For the upper arm of an underwater manipulator: something that takes the knocks on its inner side.
- It lies on a 10 mm aluminium plate. Datum: the shoulder pin, x along the arm.
- Four pins end in that plate, at (0, 0), (13, -50), (232, 0) and (222, 54). The plate's edge runs 19 mm outside them, and its long sides bow upward.
- An M6 screw, 30 mm long with a 10 mm head, enters each pin and must clamp the plate hard. Metal sleeves are available: 15.8 mm outside, 16 mm tall, with a 21.8 mm flange in their top 2 mm.
- It gets scraped along steel and concrete, in sea water.
- 20 a year.

A cover that is meant to be scraped should be cheap, tough and unpainted. Black HDPE is all three, and a router cuts it from 20 mm sheet in one clamping, outer face up.

The outline follows the plate's, 25 mm round the pins, so it overhangs by 6 mm and meets an obstacle first. At the elbow it reaches 8 mm further. A 6 mm bevel lets it slide off edges.

HDPE creeps, so it can't stand between screw and plate. Each pin gets a 16 mm hole for the metal sleeve. The sleeve's flange drops into a 22 mm seat and holds the cover, while the screw's force goes past it. A 36 mm dish, 8 mm deep, surrounds each head. The heads are 6 mm high: in a 4 mm dish, which would suit the sleeves at their full 16 mm, they would stand 2 mm proud and get scraped before the plastic does. So the sleeves' designer is asked to cut them to 12 mm at their plain end; at 16 mm they would also leave the cover loose. The heads then lie 2 mm under the face, and the screws reach 18 mm into the pins, which are tapped 21 mm deep.

Three shallow round dishes, 3 mm deep, mark the outer face.

CAD program (OpenSCAD, mm):

```openscad
/* Inboard cover. */

$fn = 96;
eps = 0.01;
ARC_STEPS = 48;  // facets along each arc of the outline

COVER_T = 20;
// along and above the upper arm
ELBOW_AT = [232, 0];
LIFT_PIN = [222, 54];
ELBOW_ANCHOR = [13, -50];
ARM_PINS = [[0, 0], ELBOW_ANCHOR, ELBOW_AT, LIFT_PIN];
COVER_R = 25;
COVER_BOW = 14;
COVER_BEVEL = 6;
COVER_SINK = 8;  // the sink keeps the 6 mm screw heads 2 under the face
COVER_SINK_D = 36;
COVER_BEYOND = 8;
COVER_SLEEVE_D = 16;  // the pins' screws clamp the plates through sleeves, and not through the plastic
COVER_FLANGE = [22, 2];
COVER_DISHES = [[57, -2, 62], [116, 16, 38], [180, 24, 62]];


module drill(d, depth, places) {
    for (p = places)
        translate([p[0], p[1], COVER_T - depth])
            cylinder(d = d, h = depth + eps);
}

// The direction from circle a's centre to where its tangent to circle b starts.
function tangent_turn(a, b) =
    atan2(b[1] - a[1], b[0] - a[0])
    - acos((a[2] - b[2]) / norm([b[0] - a[0], b[1] - a[1]]));

function positive_turn(a) = ((a % 360) + 360) % 360;

// The outline that runs anticlockwise round circles [x, y, radius]; it leaves those with a negative radius outside.
// inset: how far the outline is moved inward.
function belt(circles, inset = 0) =
    let (
        n = len(circles),
        turns = [for (k = [0 : n - 1]) tangent_turn(circles[k], circles[(k + 1) % n])]
    )
    [for (k = [0 : n - 1])
        let (
            c = circles[k],
            way = sign(c[2]),
            start = turns[(k + n - 1) % n],
            sweep = way * positive_turn(way * (turns[k] - start))
        )
        for (i = [0 : ARC_STEPS])
            let (turn = start + sweep * i / ARC_STEPS)
            [c[0] + (c[2] - inset) * cos(turn), c[1] + (c[2] - inset) * sin(turn)]
    ];

// A circle that bows the outline upward between the pins a and b.
function bow(a, b, r, radius) =
    let (
        middle = (a + b) / 2,
        across = [a[1] - b[1], b[0] - a[0]] / norm(b - a),
        centre = middle + across * (COVER_BOW + sign(radius) * r - abs(radius))
    )
    [centre[0], centre[1], radius];

// Round the four pins, bowed upward between them; beyond: how much longer it is at the elbow.
function upper_arm_circles(r, beyond = 0) =
    let (
        shoulder = ARM_PINS[0],
        anchor = ARM_PINS[1],
        elbow = ARM_PINS[2] + [beyond, 0],
        lift = ARM_PINS[3] + [beyond, 0]
    )
    [
        [shoulder[0], shoulder[1], r],
        [anchor[0], anchor[1], r],
        bow(anchor, elbow, r, -250),
        [elbow[0], elbow[1], r],
        [lift[0], lift[1], r],
        bow(shoulder, lift, r, 300)
    ];

// A plate round the circles, with its top edge bevelled.
module bevelled_plate(circles, t, bevel) {
    outer = belt(circles);
    inner = belt(circles, bevel);
    n = len(outer);
    polyhedron(
        points = concat(
            [for (p = outer) [p[0], p[1], 0]],
            [for (p = outer) [p[0], p[1], t - bevel]],
            [for (p = inner) [p[0], p[1], t]]
        ),
        faces = concat(
            [[for (i = [0 : n - 1]) i]],
            [for (ring = [0, 1], i = [0 : n - 1])
                let (j = (i + 1) % n, low = ring * n, high = low + n)
                [low + i, high + i, high + j, low + j]],
            [[for (i = [n - 1 : -1 : 0]) 2 * n + i]]
        ),
        convexity = 6
    );
}

module cover() {
    difference() {
        bevelled_plate(upper_arm_circles(COVER_R, COVER_BEYOND), COVER_T, COVER_BEVEL);
        drill(COVER_SLEEVE_D, COVER_T + eps, ARM_PINS);
        drill(COVER_SINK_D, COVER_SINK, ARM_PINS);
        drill(COVER_FLANGE[0], COVER_SINK + COVER_FLANGE[1], ARM_PINS);
        for (dish = COVER_DISHES)
            drill(dish[2], 3, [dish]);
    }
}

cover();
```
